A robot's turret has an access opening in its top corner, on the side away from the arm, and this piece closes it. The turret is an upright cylinder, 238 mm across. Its shallow dome peaks 120 mm above the shoulder axis and meets the side at 84 mm, with a 25 mm round. Toward the arm a level barrel, 234 mm across, runs out of the turret along the shoulder axis, with a 20 mm blend. A plane sloping at 45°, 2.8 mm beyond the point where turret and shoulder axes cross, cuts the opening, whose upper end lies in the barrel's top. The cover must carry on the shape of both.

In that plane, with u uphill from the point nearest to where the axes cross, the casting has M4 threads at (−118, ±70), (−17, ±111), (90, ±95) and (149, 0). A 1.5 mm foam seal on the rim must end up 1 mm thick. A status light about 18 mm wide shows between round ends centred at u = −72 and 56. Its 68 x 48 mm board sits 110 mm above the plane, on two screws at (−8, ±19). IP67, 120 a year. If you need a mould, it may only have two plain halves.

A double-curved shell with bosses suits moulding, and PC-ABS takes knocks and paint. The two mould halves part along the seam, so everything has to draw square to it. The turret's side is therefore trimmed to lean in by at least 1°, starting 0.4 mm inside the rim.

The wall is 3 mm. Seven 12 mm bosses, webbed to the wall, take the screws. Their heads sink into 8 mm pockets, and 5.92 mm holes hold pressed 6 mm sleeves. These stand on the casting, so the rim stops 1 mm above it and the foam is squeezed by a third however hard someone tightens.

The light's slot narrows outward by 1° a side, so it draws too. Two posts reach down from the roof to the board. A short rib leads from one boss to a small post, where the plastic enters clear of the sealing rim.

The part in FreeCAD (millimetres):

```python
"""Shoulder cover."""

import math

import FreeCAD as App
import Part
from FreeCAD import Vector

SHOULDER_R, SHOULDER_FOOT, SHOULDER_EAVE, SHOULDER_CROWN, EAVE_ROUND = 119, -193, 84, 120, 25
BARREL_R, BARREL_END, BARREL_BLEND = 117, 164, 20
COVER_AT, COVER_FACING = (2, -2), -45
COVER_SCREWS = ((-118, 70), (-17, 111), (90, 95), (149, 0))
COVER_WALL, COVER_BOSS_D, COVER_SEAT, COVER_POCKET_D = 3, 12, 4, 8
MOULD_DRAFT, RIM_SETBACK = math.tan(math.radians(1)), 0.4
GASKET_GAP = 1
COVER_SLEEVE = (4.4, 6)
GATE_POST_D = 4
LENS_W = 20
LENS_ENDS = ((-72, 0), (56, 0))
LIGHT_BOARD_AT = (-8, 0, 110)
LIGHT_BOARD_HOLES = [(0, -19), (0, 19)]
BOARD_T = 1.6


def oval(a, b, w, z0, z1, draft=0):
    """A slot from a to b, w wide at z0; with draft it widens toward z1."""
    ends = []
    for z in (z0, z1):
        r = w / 2 + draft * (z - z0)
        p, q = Vector(a[0], a[1], z), Vector(b[0], b[1], z)
        along = (q - p).normalize() * r
        side = Vector(-along.y, along.x, 0)
        ends.append(Part.Wire([
            Part.LineSegment(p - side, q - side).toShape(),
            Part.Arc(q - side, q + along, q + side).toShape(),
            Part.LineSegment(q + side, p + side).toShape(),
            Part.Arc(p + side, p - along, p - side).toShape()]))
    return Part.makeLoft(ends, True, True)


def cones(points, d, z0, z1):
    """Moulded pins or holes, d across at z0 and wider toward z1."""
    h = abs(z1 - z0)
    out = []
    for x, y in points:
        base = Vector(x, y, z0)
        cone = Part.makeCone(d / 2, d / 2 + h * MOULD_DRAFT, h, base, Vector(0, 0, z1 - z0))
        out.append(cone.rotated(base, Vector(0, 0, 1), 45))
    return out


def holes(points, d, z0, z1):
    return [Part.makeCylinder(d / 2, z1 - z0, Vector(x, y, z0)) for x, y in points]


def turret(wall):
    """The shoulder's upright barrel with its domed top."""
    eave, r = SHOULDER_EAVE - 0.55 * wall, SHOULDER_R - wall
    crown, eave_r = SHOULDER_CROWN - wall, EAVE_ROUND - wall
    # The dome is centred on the axis and runs from the crown through the eave
    dome_x = (crown ** 2 - eave ** 2 - r ** 2) / (2 * (crown - eave))
    dome_r = crown - dome_x
    eave_x = dome_x + math.sqrt((dome_r - eave_r) ** 2 - (r - eave_r) ** 2)
    turn = math.degrees(math.atan2(r - eave_r, eave_x - dome_x))
    up = Vector(0, 0, 1)
    profile = Part.Wire([
        Part.LineSegment(Vector(eave_x, r, 0), Vector(SHOULDER_FOOT, r, 0)).toShape(),
        Part.makeCircle(eave_r, Vector(eave_x, r - eave_r, 0), up, turn, 90),
        Part.LineSegment(Vector(SHOULDER_FOOT, r, 0), Vector(SHOULDER_FOOT, 0, 0)).toShape(),
        Part.LineSegment(Vector(SHOULDER_FOOT, 0, 0), Vector(crown, 0, 0)).toShape(),
        Part.makeCircle(dome_r, Vector(dome_x, 0, 0), up, 0, turn)])
    body = Part.Face(profile).revolve(Vector(0, 0, 0), Vector(1, 0, 0), 360)
    return body.rotated(Vector(0, 0, 0), Vector(1, 0, 0), 180)


def skin(wall=0):
    """The shoulder's outer body, or with a wall the room inside it."""
    barrel = Part.makeCylinder(BARREL_R - wall, BARREL_END, Vector(0, 0, 0), Vector(0, 1, 0))
    body = turret(wall).fuse(barrel).Solids[0]
    crease = [e for e in body.Edges if not e.Degenerated and isinstance(e.Curve, Part.BSplineCurve)]
    return body.makeFillet(BARREL_BLEND + wall, crease).Solids[0]


def seam():
    a = math.radians(COVER_FACING)
    x_dir, z_dir = Vector(-math.sin(a), math.cos(a), 0), Vector(math.cos(a), math.sin(a), 0)
    return App.Placement(Vector(*COVER_AT, 0), App.Rotation(x_dir, z_dir.cross(x_dir), z_dir, "ZXY"))


def cover_screws():
    return [(u, side * v) for u, v in COVER_SCREWS for side in ((1, -1) if v else (1,))]


def bosses(d, z0, z1, draft=0):
    """Screw bosses in the seam's frame, each with a web out to the wall."""
    return [oval((u, v), (1.4 * u, 1.5 * v), d, z0, z1, draft) for u, v in cover_screws()]


def over_seam(z=0):
    block = Part.makePlane(400, 300, Vector(-200, -150, z)).extrude(Vector(0, 0, 170 - z))
    return block.transformed(seam().toMatrix())


def rim_of(body):
    return min(body.Faces, key=lambda f: f.CenterOfMass.z)


def dome(wall, z):
    """The skin beyond a seam, in the seam's frame. The shoulder's eave fades out toward the seam, so that it draws."""
    body = skin(wall).common(over_seam(z)).removeSplitter()
    body = body.transformed(seam().inverse().toMatrix())
    rim = rim_of(body).OuterWire
    points = [Vector(p.x, p.y, 0) for p in rim.discretize(Number=97)[:96]]

    def ring(h):
        setback = RIM_SETBACK + h * MOULD_DRAFT
        curve = Part.BSplineCurve()
        curve.interpolate(
            Points=[p * (1 - setback / p.Length) + Vector(0, 0, h) for p in points],
            PeriodicFlag=True,
            Parameters=[float(k) for k in range(97)])
        return Part.Wire([curve.toShape()])

    return body.common(Part.makeLoft([ring(-2), ring(150)], True, True))


def cover_outside():
    return dome(0, GASKET_GAP).cut(cones(cover_screws(), COVER_POCKET_D, COVER_SEAT, 150))


LIGHT_POSTS = [(LIGHT_BOARD_AT[0] + x, y) for x, y in LIGHT_BOARD_HOLES]
LIGHT_POST_END = LIGHT_BOARD_AT[2] + BOARD_T


def gate_rib():
    """A rib runs inward from one boss to the post that takes the mould's gate, clear of gasket and casting."""
    u, v = min(cover_screws(), key=lambda p: abs(p[0]))
    return (u, v), (u, v - math.copysign(10, v))


def cover_room():
    posts = cones(LIGHT_POSTS, 5.8, LIGHT_POST_END, 150)
    rib = [oval(*gate_rib(), 2, GASKET_GAP + 1, 140, MOULD_DRAFT), *cones(gate_rib()[1:], GATE_POST_D, 0, 142)]
    return dome(COVER_WALL, -0.5).cut([*bosses(COVER_BOSS_D, -1, 145, MOULD_DRAFT), *posts, *rib])


def lens_slot(more):
    return oval(*LENS_ENDS, LENS_W + more, 60, 150, -MOULD_DRAFT)


def cover_openings():
    screw_holes = holes(cover_screws(), COVER_SLEEVE[1] - 0.08, 0, COVER_SEAT)
    return [*screw_holes, lens_slot(0), *cones(LIGHT_POSTS, 1.9, LIGHT_POST_END + 18, LIGHT_POST_END - 1)]


def gate_post():
    """Stock below the rim, which the room trims to the foot of the gate post."""
    return holes(gate_rib()[1:], 1.5 * GATE_POST_D, 0, GASKET_GAP + 1)


def make_cover():
    """A cover in its seam's frame, with sunk screws."""
    cover = cover_outside().fuse(gate_post())
    cover = cover.cut(cover_room())
    cover = cover.cut(cover_openings())
    return cover.removeSplitter()


result = make_cover()
Part.show(result)
```
